- Opens and shuts a small test cock by a quarter turn. All sizes are from the ball's centre, with the cock's bore along z and its stem along y.
- Waterway: 5 mm bore on both sides.
- Seats: two PTFE rings, 5.5 mm inside, from 4.5 to 6.8 mm out along z. Their faces are hollowed to a 5.96 mm radius and are pressed on the ball.
- Stem: in place first. Its tang is 5 mm wide and 1.9 mm thick, and ends 3.9 mm from the centre. The ball is then dropped in along z, in the shut position.
- Cavity: 14 mm across.
- Pressure 12 bar, water to 70 °C; it may stand a year between turns and must still turn by screwdriver.
- Three per valve: 60,000 a year.

The seats are hollowed to a 5.96 mm radius, so a 12 mm ball presses 0.04 mm into them and seals without a spring. It is turned in C360 brass with a 5 mm bore to match the waterway. Tumbling and 5 µm of chrome give a smooth, hard skin that should not stick to the PTFE after a year at rest.

The tang's slot is 2 mm wide and runs right across the ball, at right angles to the bore. In the shut position it therefore lies along z, open at both ends, and the ball slides down over the waiting tang. Its floor is 3.7 mm from the centre: 0.2 mm clear of the tang, and 1.2 mm from the bore. When shut, the slot touches only the seat's outer edge and leaves a sealing band of about 0.95 mm inside it.

Flats 10.6 mm apart cut off the sharp ends of the bore, which would otherwise scrape the seats at each turn.

The part in CadQuery (millimetres):

```python
"""Ball."""

import cadquery as cq

COCK_BORE = 5
BALL_D = 12
BALL_L = 10.6
BALL_SLOT_W = 2
BALL_SLOT_Y = 3.7

slot = (
    cq.Workplane("XY")
    .box(BALL_D, BALL_D, BALL_SLOT_W)
    .translate((0, -BALL_SLOT_Y - BALL_D / 2, 0))
)

ball = (
    cq.Workplane("XY")
    .sphere(BALL_D / 2)
    .intersect(cq.Workplane("XY").box(BALL_D + 1, BALL_D + 1, BALL_L))
    .cut(cq.Workplane("XY").circle(COCK_BORE / 2).extrude(BALL_D, both=True))
    .cut(slot)
)

result = ball
```
